Three heavy return cables come through a cabinet's switchgear plate and climb to a copper bar. This part supports them half-way, so that their lugs don't carry them. The datum is the midpoint between two M5 threads in the plate, 164 apart on a level line.

- The cables are 10 thick each and run upright as one bundle of about 21, centred 22 left of the datum.
- They leave the plate through a grommet 162 below the datum and 47 to its left. Their lugs lie 155 above it, 35 in front of the plate.
- No cable may be bent tighter than a radius of 50.
- They are held with ordinary cable ties, which must not slide sideways.
- A tug of 50 N along the bundle, while the lugs are bolted on, must not bend the part.
- Above its left end, a fuse holder begins 13 over the line of the threads.
- Dry air of up to 45 °C.
- 60 a year.

The support is a bridge: a hat of 2 mm galvanised steel, 20 wide, laser cut and folded. Its crown is 140 long, and its feet of 22 have 5.5 holes over the plate's two threads. Half its width is 10, which stays 3 clear of the fuse holder.

The crown stands 45 off the plate, so the middle of the bundle runs about 55 in front of it. That gives the cables room to turn up out of the grommet at the allowed radius of 50.

Six slots of 4 × 9 lie at a pitch of 22. The bundle of 21 falls between two of them, so a tie passes down one and up the next and can't wander along the bar. The other four slots are spare.

The slots weaken the crown most. Taken as a plain beam, it sees 50 × 140 / 4 = 1750 N·mm from a tug, and 1750 / 121 mm³ = 14 MPa at a slot. The tug also tips the feet, as it acts 55 off the plate; that is to be tested.

CAD program (build123d, mm):

```python
"""Short tie bar."""

from itertools import pairwise
from build123d import *

UP = Vector(0, 0, 1)


def both(v):
    return [-v, v]


def grid(us, vs):
    return [(u, v) for v in vs for u in us]


def row(count, pitch, middle=0):
    return [middle + (k - (count - 1) / 2) * pitch for k in range(count)]


PLATE = 2
CLEAR = {3: 3.4, 4: 4.5, 5: 5.5, 6: 6.6, 8: 9, 10: 11, 12: 13.5}
SHORT_BAR_L = 140
TIE_BAR_W = 20
HAT_H = 45
HAT_FOOT = 22
TIE_SLOT, TIE_SLOT_XS = (4, 9), row(6, 22)  # for ties round cables that cross a short bar


def bend_radius(t):
    """Inside: one punch folds all the sheet, and bars bend on their thickness."""
    return max(t, PLATE)


def hat_feet(x, z, crown, dzs=(0,)):
    return [(x + dx, z + dz) for dx, dz in grid(both(crown / 2 + HAT_FOOT / 2 + 1), dzs)]


CUT, MIDDLE = Mode.SUBTRACT, ((0, 0),)


def pull(sketch, plane, start, end, mode):
    """Extrudes a sketch between two levels over a plane, into the part that is being built."""
    extrude(plane.offset(min(start, end)) * sketch.sketch, abs(end - start), dir=plane.z_dir, mode=mode)


def slab(w, h, start, end, at=MIDDLE, r=0, mode=Mode.ADD, plane=Plane.XY):
    """An extruded rectangle at each spot, with corners of radius r."""
    with BuildSketch() as sketch:
        with Locations(*at):
            RectangleRounded(w, h, r) if r else Rectangle(w, h)
    pull(sketch, plane, start, end, mode)


def disc(d, start, end, at=MIDDLE, mode=Mode.ADD, plane=Plane.XY):
    with BuildSketch() as sketch:
        with Locations(*at):
            Circle(d / 2)
    pull(sketch, plane, start, end, mode)


def outline(corners):
    """A polygon; a third number rounds that corner."""
    with BuildSketch() as sketch:
        Polygon(*[corner[:2] for corner in corners], align=None)
        for u, v, r in (corner for corner in corners if len(corner) == 3):
            fillet(sketch.vertices().sort_by_distance((u, v, 0))[0], r)
    return sketch


def prism(corners, start, end, mode=Mode.ADD, plane=Plane.XY):
    pull(outline(corners), plane, start, end, mode)


def holes(d, at=MIDDLE, start=-10, end=10, plane=Plane.XY):
    disc(d, start, end, at, CUT, plane)


def strip(path, t, start, end, plane=Plane.XZ):
    """Sheet that is folded square along this middle line."""
    points, r = [Vector(p) for p in path], bend_radius(t)
    lefts = [UP.cross(b - a).normalized() * t / 2 for a, b in pairwise(points)]
    sides = []
    for side in (1, -1):
        bends = [(*tuple(p + (a + b) * side)[:2], r if side * a.cross(b).Z > 0 else r + t) for p, (a, b) in zip(points[1:], pairwise(lefts))]
        sides += [tuple(points[0] + lefts[0] * side)[:2], *bends, tuple(points[-1] + lefts[-1] * side)[:2]][::side]
    prism(sides, start, end, plane=plane)


def hat(crown, height, foot, length, t):
    """Stands on z = 0, with its feet along x."""
    half = [(crown / 2 + foot, t / 2), ((crown - t) / 2, t / 2), ((crown - t) / 2, height - t / 2)]
    strip([*half, *[(-u, v) for u, v in reversed(half)]], t, *both(length / 2))


crown = SHORT_BAR_L
slots = TIE_SLOT_XS

with BuildPart() as bar:
    hat(crown, HAT_H, HAT_FOOT, TIE_BAR_W, PLATE)
    holes(CLEAR[5], hat_feet(0, 0, crown))
    if slots:
        slab(*TIE_SLOT, 0, HAT_H, grid(slots, [0]), mode=CUT)

result = bar.part
```
